Pulling this part up with the fingers releases the gas spring that holds a desk riser at its height. The datum is its pivot; x points towards the spring.

- Pivot: a 5 mm pin between steel cheeks 26 mm apart and 2.66 mm thick.
- Release pin: 17.5 mm above the pivot, end at x = 7. It must move 2.5 mm to open the valve, bottoms at 4.5 mm, and pushes back with 80 N. It should be clear at rest.
- Stops on the bracket: a lower edge 6 mm up, at x = 30 to 32.7; the cheeks' edges at x = −15, 17 to 24 mm up.
- The board is 31 mm up and ends at x = −27. The desk can be 12 mm below. The part may reach x = −75.
- Finger force 40 N at most; a hard pull of 200 N mustn't break it.
- 20,000 a year, in one piece.

The part is a lever with a paddle on one side of the pivot and a nose above it. The paddle curves up to 54 mm out, past the board's edge. Fingers at about 45 mm need 80 × 17.5/45 = 31 N. It is 80 mm wide, for a whole hand.

The nose starts 0.5 mm from the release pin. A turn of 13° pushes the pin 3.5 mm: enough to open the valve, and 1 mm short of its bottom. There a 32 mm wide stop lies flat on both cheeks' edges, so a hard pull goes into steel and not into the valve. When released, the pin pushes the lever back, and the paddle's weight lays the heel against the bracket's edge.

I mould it in PA6-GF30. Where the 4 mm blade leaves the stop it is 50 mm wide, but only the stop's 32 mm hold it, thinned by the draft to 3.7 mm at their ends. With a lever of 24.5 mm, 200 N gives about 65 MPa there, roughly 60% of the material's strength in damp air; a proof pull must confirm the stop.

The mould parts through the 5 mm rib in the middle, so the 5.2 mm pivot hole lies along the pull and needs no slide. The hub is 25.4 mm wide, with 0.6 mm of play.

CAD program (CadQuery, mm):

```python
"""Handle. A curved paddle on a hub. Its rib carries the nose that presses the pin, and the heel that it rests on."""

from math import asin, cos, degrees, radians, sin, tan
import cadquery as cq

DROP = 13.5
PIN_HOLE = 5.2
DRAFT = 0.6
CHAMFER = 0.5
SHEET = 2.66  # 12 gauge
HANDLE_DROP = 31
WEB_X = 30
WEB_DEPTH = 25
CHEEK_GAP = 26
FEET_FROM = -15
STOP_DEPTHS = (7, 14)  # the handle's stop meets the cheeks' edges between these
PIN_PROUD = 7
PIN_TRAVEL = 3.5
ROD_TIP, PIN_GAP = 14, 0.5  # x from the handle's pivot; the rod's nuts set the gap to the handle
BLADE_W, BLADE_Z, BLADE_FLAT, BLADE_R, BLADE_SWEEP, BLADE_RISE = 80, 3, 28, 25, 75, 24
NECK_L, FLARE_L, BLADE_CORNER = 16, 26, 12
HANDLE_WALL, RIB_T, HUB_D, HUB_W, NOSE_R, STOP_W = 4, 5, 13, 25.4, 5, 32
ARM = HANDLE_DROP - DROP
PULL = degrees(asin((PIN_GAP + PIN_TRAVEL) / ARM))
HEEL_END, HEEL_Z = WEB_X + SHEET + 1, HANDLE_DROP - WEB_DEPTH

nose_x, reach = ROD_TIP - PIN_PROUD - PIN_GAP - NOSE_R, BLADE_FLAT + BLADE_R + HANDLE_WALL
stop_x = FEET_FROM + CHEEK_GAP / 2 * tan(radians(DRAFT))
stop_foot, stop_top = BLADE_Z - FEET_FROM * sin(radians(PULL)), HANDLE_DROP - STOP_DEPTHS[0]


def on_curve(r, angle):
    """A point at radius r about the centre of the blade's curve, at an angle from the flat."""
    a = radians(angle)
    return (-BLADE_FLAT - r * sin(a), BLADE_Z + BLADE_R - r * cos(a))


def blade_section(y):
    """The blade's outline at a distance y from its middle, thinned by the draft."""
    t = HANDLE_WALL / 2 - y * tan(radians(DRAFT))
    end_x, end_z = on_curve(BLADE_R, BLADE_SWEEP)
    tip = (end_x - t * cos(radians(BLADE_SWEEP)), end_z + t * sin(radians(BLADE_SWEEP)))
    return (
        cq.Workplane("XZ", origin=(0, -y, 0))
        .moveTo(0, BLADE_Z - t)
        .lineTo(-BLADE_FLAT, BLADE_Z - t)
        .threePointArc(on_curve(BLADE_R + t, BLADE_SWEEP / 2), on_curve(BLADE_R + t, BLADE_SWEEP))
        .threePointArc(tip, on_curve(BLADE_R - t, BLADE_SWEEP))
        .threePointArc(on_curve(BLADE_R - t, BLADE_SWEEP / 2), (-BLADE_FLAT, BLADE_Z + t))
        .lineTo(0, BLADE_Z + t)
        .close()
        .val()
    )


half_blade = cq.Solid.makeLoft([blade_section(0), blade_section(BLADE_W / 2)], True)
outline = (
    cq.Workplane("XY")
    .polyline([(0, 0), (0, HUB_W / 2), (-NECK_L, HUB_W / 2), (-FLARE_L, BLADE_W / 2), (-reach, BLADE_W / 2), (-reach, 0)])
    .mirrorX()
    .extrude(BLADE_R)
)
corners = cq.Workplane("YZ").rect(BLADE_W, 2 * BLADE_RISE).extrude(-reach).edges("|X").fillet(BLADE_CORNER)
blade = cq.Workplane(obj=half_blade).mirror("XZ", union=True).intersect(outline).intersect(corners)

hub = cq.Workplane("XZ").circle(HUB_D / 2).extrude(HUB_W / 2, both=True, taper=DRAFT)

# the rib's heel and back overlap inside the hub
heel = [(0, CHAMFER - HUB_D / 2), (HUB_D, CHAMFER - HUB_D / 2), (HEEL_END, HEEL_Z - RIB_T), (HEEL_END, HEEL_Z), (0, HEEL_Z)]
back = [(0, 0), (RIB_T, 0), (RIB_T, ARM), (0, ARM + HANDLE_WALL), (stop_x - 2 * HANDLE_WALL + 1, ARM), (stop_x - HANDLE_WALL + 1, BLADE_Z)]
rib = (
    cq.Workplane("XZ").polyline(heel).close().extrude(RIB_T / 2, both=True, taper=DRAFT)
    .union(cq.Workplane("XZ").polyline(back).close().extrude(RIB_T / 2, both=True, taper=DRAFT))
    .union(cq.Workplane("XZ").moveTo(nose_x, ARM).circle(NOSE_R).extrude(RIB_T / 2, both=True, taper=DRAFT))
)

stop = (  # lies flat on the bracket's cheeks at full pull
    cq.Workplane("XZ")
    .transformed(rotate=(0, 0, PULL))
    .moveTo(stop_x - HANDLE_WALL, stop_foot)
    .rect(HANDLE_WALL, stop_top - stop_foot, centered=False)
    .extrude(STOP_W / 2, both=True, taper=DRAFT)
)

pin_hole = cq.Workplane("XZ").circle(PIN_HOLE / 2).extrude(HUB_W / 2, both=True, taper=-DRAFT)

result = blade.union(hub).union(rib).union(stop).cut(pin_hole)
```
